When a drawer is pulled out of a freezer, it drags at the loose glass shelf it stands on, and a stop at each front corner must keep that shelf in place. Measured from the cabinet front and the ledge under the shelf, the glass begins 47 mm back and lies 1 to 7 mm up, on rubber strips; its edge is 4.6 mm from the side wall and its corners have a 3 mm radius. The wall is a 1.4 mm lining with a 5.3 mm hole 44 mm back and 5 mm up, and foam is poured behind it; the drawer's side passes 16 mm from the wall. A 10 kg drawer with friction of 0.3 drags with 30 N, so 15 N on each stop, at −35 °C; the shelf must lift out by hand, without tools, and 8,000 stops are needed a year.

A plain peg is enough for 15 N, provided that it has a foot behind the lining. I injection-mould it in PA6-GF30, which is stiff for its size.

The peg is 5 mm thick and stands 10.6 mm into the room. That takes it past the glass's rounded corner onto about 3 mm of straight edge, and still leaves more than 5 mm to the passing drawer. It sits 0.5 mm in front of the glass. Its top is 7.5 mm above the ledge, so the shelf comes out after a lift of about 8 mm.

The glass pushes about 10.5 mm from the foot. With the bore taken off, bending there is 15 × 10.5 / 12 = 13 MPa.

A 16 mm flange, 1.5 mm thick, lies behind the lining; tape holds it until the foam has set round it. A 2 mm bore from behind leaves most of the peg a wall of 1.5 mm, the same as the flange, so that part cools evenly; the last 4.5 mm are solid.

CAD program (build123d, mm):

```python
"""Shelf stop. Foamed in behind the liner; the shelf is lifted over it.
The origin is the centre of the liner's hole, on the face toward the room; z points into the room"""

from math import radians, tan
from build123d import *

DRAFT = 0.6
LINER_T = 1.4
SHELF_STOP_D = 5
X, Y, Z = Vector(1, 0, 0), Vector(0, 1, 0), Vector(0, 0, 1)
CUT = Mode.SUBTRACT


def facing(at, way):
    """A place whose z axis points the given way."""
    return Plane(at, x_dir=Y if abs(way.X) > 0.5 else X, z_dir=way).location


def rods(places, way, d, length, taper=0, mode=Mode.ADD):
    seat = (Align.CENTER, Align.CENTER, Align.MIN)
    with Locations([facing(at, way) for at in places]):
        if taper:
            Cone(d / 2, d / 2 - length * tan(radians(taper)), length, align=seat, mode=mode)
        else:
            Cylinder(d / 2, length, align=seat, mode=mode)


def holes(places, way, d, length, taper=0):
    rods(places, way, d, length, taper, CUT)


with BuildPart() as stop:
    rods([(0, 0, -LINER_T)], -Z, 16, 1.5)
    rods([(0, 0, -LINER_T)], Z, SHELF_STOP_D, 12, DRAFT)
    holes([(0, 0, -LINER_T - 1.5)], Z, 2, 9, DRAFT)

result = stop.part
```
